This part joins both legs and the torso of a small walking robot. It holds three joint drives.

Datum: where the hip axis (across) meets the waist axis (upright). The two hip drives are 67.94 mm in diameter and slide in from the sides. The waist drive, 57.94, slides in from above. Each has a wider nose that stops on the part: 52 mm out at the hips, 83.5 up at the waist. Each is held by six radial M4 screws at even angles, the first 30° off the front, 40.5 out and 77 up. A 5 mm key pin stands 2.6 mm proud of each drive toward the robot's front, 46 out and 80 up.

The drives' inner ends, 8.9 out and 47.4 up, carry plugs that must be reached from front and back. Two covers close on M3 screws 26.5 above and below the hip axis and 34 to each side, 31 ahead and behind.

Peak torque is 53 N m at each hip, with as much tilt, and 25 at the waist. Yearly need: 3,000. Drives must come out for repair.

Three round drives that slide in endwise ask for three sleeves, so the part is a tee of tubes with 3 mm walls. It is die-cast in aluminium; at 3,000 a year the tool costs less than milling a hollow tee from solid. Two side cores and one from above form the sleeves.

Cast bores have draft, so they are bored to 68 and 58 mm, which leaves the drives 0.06 mm of play. A cast lead-in, 0.8 wide and about 1.5 deep after boring, starts them straight.

Each sleeve has a slot for the key pin, 5.21 mm wide at the bore, slightly wider outward for draft, and open at the mouth. With the pin in it and the nose on the sleeve's end, the screw holes line up. At 53 N m each hip screw carries 53 / (6 × 0.034) = 260 N. The holes are countersunk to keep the heads below the surface.

Openings of about 76 by 26 mm at front and back give access to the plugs. Eight short posts stand on the hip sleeves, four in front and four behind, and are tapped M3 for the covers.

The model, in CadQuery:

```python
"""Pelvis carrier."""

import math
import cadquery as cq

GAP = 0.5
PELVIS_SCREWS = [(z, y) for z in (-26.5, 26.5) for y in (-34, 34)]
PELVIS_PAD = 31

WEB, ENCODER_ROOM, BOARD = 1.5, 3, 1.6
NIP = 0.2  # hub and pocket are so much shorter than the output bearing, so that both its rings are clamped


class Drive:
    """One size of joint module. Its output face is z = 0."""

    def __init__(self, od, proud, gears, stack, winding, bearing, backing):
        self.od = od
        gear_front = -proud + NIP - bearing - backing
        self.gear_back = gear_front - gears
        self.key_z = gear_front - gears / 2
        stack_back = self.gear_back - WEB - GAP - winding - stack
        cover_front = stack_back - winding - GAP
        self.end = cover_front - WEB - ENCODER_ROOM - BOARD


KEY_D = 5
KEY_PLAY = 0.08
SLEEVE_LEAD_IN = (0.8, 2)
NOSE_BACK = 16.5
SIDE_ANGLES = range(30, 360, 60)
HIP = Drive(od=68, proud=4.2, gears=15, stack=15, winding=3, bearing=10, backing=1)  # hip pitch
YAW = Drive(od=58, proud=4.2, gears=10, stack=14, winding=2.5, bearing=10, backing=1)  # waist and hip yaw
HIP_OUTPUT, WAIST_OUTPUT, CARRIER_WALL = 68.5, 100, 3
CARRIER_HALF, CARRIER_TOP = HIP_OUTPUT - NOSE_BACK, WAIST_OUTPUT - NOSE_BACK
SUNK = 0.2
CAST_DRAFT = 2

# Output faces of the three modules: z points out of the sleeve, x to the back
PELVIS_SEATS = [
    (HIP, cq.Location(cq.Plane((0, -HIP_OUTPUT, 0), (0, 0, -1), (0, -1, 0)))),
    (HIP, cq.Location(cq.Plane((0, HIP_OUTPUT, 0), (0, 0, -1), (0, 1, 0)))),
    (YAW, cq.Location(cq.Plane((WAIST_OUTPUT, 0, 0), (0, 0, -1), (1, 0, 0)))),
]


def turned(*points):
    """A solid of revolution about z through (radius, z) points, its seam clear of the main planes."""
    return (
        cq.Workplane("XZ")
        .polyline(points)
        .close()
        .revolve(360, (0, 0, 0), (0, 1, 0))
        .rotate((0, 0, 0), (0, 0, 1), 37)
    )


def cylinder(d, z0, z1):
    return turned((0, z0), (d / 2, z0), (d / 2, z1), (0, z1))


def along_x(body):
    return body.rotate((0, 0, 0), (0, 1, 0), 90)


def along_y(body, way=1):
    return body.rotate((0, 0, 0), (1, 0, 0), -90 * way)


def wedge(x0, x1, y0, y1, z0, z1, r, draft):
    """A drafted prism with rounded corners: the rectangle at z0, wider toward z1."""
    shift = abs(z1 - z0) * math.tan(math.radians(draft))
    near = cq.Sketch().rect(x1 - x0, y1 - y0).vertices().fillet(r)
    far = cq.Sketch().rect(x1 - x0 + 2 * shift, y1 - y0 + 2 * shift).vertices().fillet(r + shift)
    return (
        cq.Workplane("XY")
        .placeSketch(near, far.moved(cq.Location((0, 0, z1 - z0))))
        .loft(ruled=True)
        .translate(((x0 + x1) / 2, (y0 + y1) / 2, z0))
    )


def key_slot(size, seat):
    """Open to the sleeve's mouth: with the module's long key pin in it and its nose on the sleeve's end, the six screw holes meet."""
    half = KEY_D / 2 + KEY_PLAY
    slot = wedge(size.key_z - half - 1, 3 - NOSE_BACK, -half, half,
                 size.od / 2 - 1.5, size.od / 2 + CARRIER_WALL + 1, 1.5, 1)
    return slot.val().moved(seat * cq.Location((0, 0, 0), (0, 1, 0), -90))


def sleeve_mouth(size, end):
    """Two points of a sleeve's core, which cast a lead-in to its bore."""
    wide, deep = SLEEVE_LEAD_IN
    return [(size.od / 2 - 0.3, end - deep), (size.od / 2 + wide, end)]


# A tee of three sleeves; x is up, y across, z to the front.
big, small = HIP.od / 2 + CARRIER_WALL, YAW.od / 2 + CARRIER_WALL
hip_floor, waist_floor = HIP_OUTPUT + HIP.end - 2.4, WAIST_OUTPUT + YAW.end - 2.4

carrier = along_y(cylinder(2 * big, -CARRIER_HALF, CARRIER_HALF)).union(
    along_x(cylinder(2 * small, 0, CARRIER_TOP))
)
post = turned((0, -PELVIS_PAD), (3.6, -PELVIS_PAD), (4.4, 0), (3.6, PELVIS_PAD), (0, PELVIS_PAD))
for x, y in PELVIS_SCREWS:
    carrier = carrier.union(post.translate((x, y, 0)))

side = turned((0, 0), (HIP.od / 2 - 1.1, 0), *sleeve_mouth(HIP, CARRIER_HALF),
              (big + 6, CARRIER_HALF), (big + 8, 130), (0, 130))
upper = turned((0, 0), (YAW.od / 2 - 1.6, 0), *sleeve_mouth(YAW, CARRIER_TOP),
               (small + 6, CARRIER_TOP), (small + 8, 160), (0, 160))
carrier = carrier.cut(along_y(side)).cut(along_y(side, -1)).cut(along_x(upper))

for k in (-1, 1):
    carrier = carrier.cut(wedge(-14, 60, -12, 12, 0, k * 50, 6, CAST_DRAFT))
for size, seat in PELVIS_SEATS:
    carrier = carrier.cut(cq.Workplane(obj=key_slot(size, seat)))

# Bores for the modules
carrier = carrier.cut(along_x(cylinder(YAW.od, waist_floor, CARRIER_TOP + 1)))
hip_bore = cylinder(HIP.od, hip_floor, CARRIER_HALF + 1)
for k in (-1, 1):
    carrier = carrier.cut(along_y(hip_bore, k))

# M3 threads in the posts, 5 deep
core, deep = 1.5 - 0.5 / 2, 5 + 2 * 0.5
tap = turned((0, 1), (1.5, 1), (1.5, -5), (core, -5), (core, -deep),
             (0, -deep - core * math.tan(math.radians(31))))
for x, y in PELVIS_SCREWS:
    front = tap.translate((x, y, PELVIS_PAD))
    carrier = carrier.cut(front).cut(front.rotate((0, 0, 0), (1, 0, 0), 180))

# Six countersunk M4 screws round the gear case hold each module in its sleeve
top, r = 8.96 / 2, 4.5 / 2
depth = CARRIER_WALL + 1
sink = turned((0, 0.4), (top + 0.4, 0.4), (r, r - top), (r, -depth), (0, -depth))
for size, seat in PELVIS_SEATS:
    screw = cq.Location((size.od / 2 + CARRIER_WALL - SUNK, 0, size.gear_back + 2), (0, 1, 0), 90)
    for a in SIDE_ANGLES:
        place = seat * cq.Location((0, 0, 0), (0, 0, 1), a) * screw
        carrier = carrier.cut(cq.Workplane(obj=sink.val().moved(place)))

result = carrier
```
